Beginners fly this 92 g drone into walls. Design the bumper that sits outboard of each rotor; one design fits all four corners, 800,000 a year.

Datum: rotor axis, heights above the floor. The propeller is 98 mm across, its tips at about 45 mm and its blades no lower than 38 mm.

The bumper mounts on a boss that points outward at height 19. The boss is 9.2 mm across at 12.5 mm from the axis and narrows outward at 1.2° included. Up to 14 mm it is split along its middle, and your part must hold it shut. A shoulder lies at 12.4; two small nibs begin at 15.3. Keys 1.2 and 2.2 mm wide stand 0.3 mm proud on its left and right, seen from outside.

Flat walls arrive at up to 48.5° either side of the boss and must meet the bumper before the blades, at 1 m/s. It comes off by hand for repairs.

At 1 m/s the aircraft brings 0.5 x 0.092 x 1² = 0.046 J. A springy loop can absorb that where a stiff one would crack, so it is PP, moulded in one piece.

Two spokes leave the collar at 50° each side and join a band whose outer edge is 56 mm from the rotor in the middle. The spokes run to 58 mm from the rotor, since rounding their ends to 6.5 mm corners brings the reach toward a wall at 48.5° back to 56 mm. That is 7 mm past the blade tip: 4 mm for a lean of 10° and 3 mm for flex.

Slender spokes at 32° that run to 54 mm would reach 49.9 mm toward such a wall, just past the 49 mm blade tip. A lean of 2.5° toward the wall uses up that 0.9 mm, so leaning hits would miss the target. Level hits would miss it too. Such a wall meets two bumpers at once, with 0.023 J each, and a stop within 0.9 mm takes 2 x 0.023 / 0.0009 = 51 N. That acts 6 mm above the spokes' roots and would bend them, at 1.4 mm wide and 2.1 mm deep, to 51 x 6 / (2 x 1.4 x 2.1² / 6) = 149 MPa. PP yields near 30 MPa, so such a loop would give way and the blades strike.

The sturdier loops add about 2.6 g to the aircraft, which brings the energy to 0.024 J each. A stop within 3 mm takes 2 x 0.024 / 0.003 = 16 N. If the nearer spoke took all of it, it would bend to 16 x 6 / (3 x 3² / 6) = 21 MPa at its root and to 16 x 2 / (3 x 2² / 6) = 16 MPa at its thin end. Sideways bending comes on top, so flex at 1 m/s still needs a test.

The loops make the aircraft 12 mm wider, 222 mm, and 10 mm longer, 224 mm. The lead engineer must bring its stated size of 210 mm into line.

The loop lies on a cone and peaks near height 28, well below the blades. Its rim is only 2 mm lower at the corners, so that a hit there bends the thin ends little. Spokes are 3 mm wide and thin from 3 mm deep at the collar to 2 mm, since bending is greatest at the root.

The collar is 2.8 mm long, so it fits between shoulder and nibs. Its bore is 0.08 mm tight on the taper and squeezes the split boss shut. Two unequal keyways let it on one way up.

The part in CadQuery (millimetres):

```python
"""Guard."""

import math
import cadquery as cq

SEAM = 19  # height of the boss's middle, where it is split
DRAFT = 1  # degrees; the boss's taper is reckoned from it
LEAN = math.tan(math.radians(DRAFT))
UP, DOWN = 1, -1
COVER_D = 9.2
COLLAR_D, COLLAR_START, COLLAR_L = 11.4, 12.5, 2.8
GUARD_R, GUARD_REACH, GUARD_CORNER, BAND_W = 56, 58, 6.5, 3.3  # from the rotor to the band's middle and to its ends
SPOKE_ANGLE, SPOKE_W = 50, 3  # with its corners rounded, the loop reaches 56 toward a wall at 48.5 degrees
GUARD_RISE = [(0, SEAM), (16, SEAM), (50, 26.6), (51.8, 26.5), (58, 24.4)]  # radius and height of its middle; a lower rim would bend the spokes' thin ends more
GUARD_T = [3, 3, 2, 2, 2]  # at those radii: the spokes are deepest at the collar
TIGHT = 0.08
COVER_BORE = 5
COVER_KEYS = (1.2, 2.2)
COVER_KEY_H = 0.3


def rod(d, start, end, z=SEAM, end_d=None):
    """A round bar or bore along X at height z."""
    profile = [(start, 0), (start, d / 2), (end, (end_d or d) / 2), (end, 0)]
    return cq.Workplane("XY", origin=(0, 0, z)).polyline(profile).close().revolve(360, (0, 0, 0), (1, 0, 0))


def guard_sheet():
    """The cone that the guard lies in."""
    under, over = ([(r, z + side * t / 2) for (r, z), t in zip(GUARD_RISE, GUARD_T)] for side in (DOWN, UP))
    sheet = cq.Workplane("XZ").polyline(under + over[::-1]).close().revolve(360, (0, 0, 0), (0, 1, 0))
    return sheet.rotate((0, 0, 0), (0, 0, 1), 180)


def guard_plan(inset, band, height=40):
    """The loop's outline, drawn in by inset along the spokes and corners and by band in the middle of the arc."""
    way_x, way_y = math.cos(math.radians(SPOKE_ANGLE)), math.sin(math.radians(SPOKE_ANGLE))
    root_x = COLLAR_START + 0.3 - 0.2 * inset
    root_y = COLLAR_D / 2 + 0.3 - inset * (1 / way_x + 0.2 * way_y / way_x)  # stays on its own side of the middle
    reach = GUARD_REACH - inset
    along = root_x * way_x + root_y * way_y
    length = math.sqrt(along ** 2 + reach ** 2 - root_x ** 2 - root_y ** 2) - along
    corner_x, corner_y = root_x + way_x * length, root_y + way_y * length
    return (
        cq.Workplane("XY")
        .moveTo(corner_x, corner_y)
        .lineTo(root_x, root_y)
        .lineTo(root_x, -root_y)
        .lineTo(corner_x, -corner_y)
        .threePointArc((GUARD_R - band, 0), (corner_x, corner_y))
        .close()
        .extrude(height)
        .edges("|Z")
        .edges(">X")
        .fillet(GUARD_CORNER - inset)
    )


def cover_keys(grow, start, end):
    inner, reach = COVER_BORE / 2 + 0.5, COVER_D / 2 + COVER_KEY_H + grow
    return [
        cq.Workplane("XY")
        .box(end - start, reach - inner, w + 2 * grow, centered=(False, True, True))
        .translate((start, side * (inner + reach) / 2, SEAM))
        for side, w in zip((-1, 1), COVER_KEYS)
    ]


def cover_d(x):
    """The boss's diameter at x: one taper, which the guard's collar jams on."""
    return COVER_D + 1.2 * LEAN * (COLLAR_START - x)


def cover_tube(grow, start, end):
    return rod(cover_d(start) + grow, start, end, end_d=cover_d(end) + grow)


def collar_bore(start, end):
    """With its keyways, and a lead-in on the rotor's side."""
    mouth = rod(COVER_D + 0.5, COLLAR_START - 0.05, COLLAR_START + 0.35, end_d=COVER_D - 0.3)
    bore = cover_tube(-TIGHT, start, end).union(rod(COVER_D + 0.5, start, COLLAR_START - 0.05)).union(mouth)
    for key in cover_keys(0.05, start, end):
        bore = bore.union(key)
    return bore


result = (
    guard_plan(0, 0)
    .cut(guard_plan(SPOKE_W, BAND_W))
    .intersect(guard_sheet())
    .union(rod(COLLAR_D, COLLAR_START, COLLAR_START + COLLAR_L))
    .cut(collar_bore(COLLAR_START - 1, COLLAR_START + COLLAR_L + 1))
)
```
